An empty drone is tail-heavy until the customer's sensors go into its nose. Until then two equal weights of about 0.3 kg each hang there, one below the other, and are taken out as payload goes in. That makes 48 a year.

They hang under a 4 mm plywood deck on two M5 screws. Count from the middle between these, x forward: the screws are at y ±42. Two nut plates of an antenna stick out 4.8 mm below the deck, at x 1.7 to 14.4 and y ±19.5 to ±28.5. A camera mount ends at x -28. The nose shell slides off forward past the weights and leaves 55 mm to each side at x 40.

The worst shock is 14 g, when the parachute opens. The nose can get damp.

Mass in little room calls for steel, and a flat plate hangs close under the deck. Laser-cut S235, 9.53 mm thick, needs no further machining; zinc keeps off the damp.

The plate is a trapezium, 124 mm wide at x -12 and 88 mm at x 32. It follows the narrowing nose and stays 16 mm clear of the camera mount. Its area after all cuts is about 4,160 mm², so it weighs 4,160 × 9.53 × 7.85 / 10⁶ = 0.31 kg.

Two windows of 16 × 14 mm clear the nut plates, so the upper weight lies flat against the deck. Both weights are the same piece and can be swapped.

The screw holes are 5.5 mm. At 14 g each weight pulls with 43 N, which is nothing for two M5. Corners have a 5 mm radius, since people handle the plates in the field.

CAD program (FreeCAD, mm):

```python
"""Trim weight. Drawn with the drone's own x: the middle between the screws is at x 944, y 0."""

import FreeCAD as App
import Part
from FreeCAD import Vector

BOXES = {"Autopilot": (50, 44, 24), "Radio": (76, 46, 20), "Video processor": (54, 48, 26), "Satellite antenna": (36, 36, 14),
         "Ignition module": (58, 36, 24), "Generator regulator": (54, 56, 22), "Fuel pump": (44, 24, 26)}
BOX_AT = {"Autopilot": (552, -30, 90), "Radio": (580, 42, 0), "Video processor": (610, -28, 90), "Satellite antenna": (952, 0, 90),
          "Ignition module": (-117, 0, 0), "Generator regulator": (-39, 0, 0), "Fuel pump": (-186, -22, 0)}
BOX_EAR = 5
TRIM_X, TRIM_HALF, TRIM_T, TRIM_SCREWS = (932, 976), (62, 44), 9.53, [(944, 42), (944, -42)]
CLEAR = {3: 3.4, 4: 4.5, 5: 5.5, 6: 6.6, 8: 9, 10: 11, 12: 13.5}


def both_sides(points):
    return [*points, *((-x, y) for x, y in reversed(points))]


def round_corners(solid, radius):
    upright = [e for e in solid.Edges if e.BoundBox.ZLength > TRIM_T / 2]
    return solid.makeFillet(radius, upright)


def outline(points, radius):
    """Draws a polygon, with one corner radius."""
    corners = [Vector(x, y, 0) for x, y in points]
    face = Part.Face(Part.makePolygon([*corners, corners[0]]))
    return round_corners(face.extrude(Vector(0, 0, TRIM_T)), radius)


def window(x, y, length, width, radius):
    box = Part.makeBox(length, width, TRIM_T, Vector(x - length / 2, y - width / 2, 0))
    return round_corners(box, radius)


def holes(points, diameter):
    return [Part.makeCylinder(diameter / 2, TRIM_T, Vector(x, y, 0)) for x, y in points]


def box_screws(name):
    x, y, turn = BOX_AT[name]
    reach = BOXES[name][0] / 2 + BOX_EAR
    return [(x, y + s * reach) if turn else (x + s * reach, y) for s in (-1, 1)]


def make_trim_weight():
    part = outline([(x, y) for y, x in both_sides(list(zip(TRIM_HALF, TRIM_X)))], 5)
    cuts = holes(TRIM_SCREWS, CLEAR[5])
    for x, y in box_screws("Satellite antenna"):  # room for the nut plates
        cuts.append(window(x, y, 16, 14, 3))
    return part.cut(cuts)


result = make_trim_weight()
Part.show(result)
```
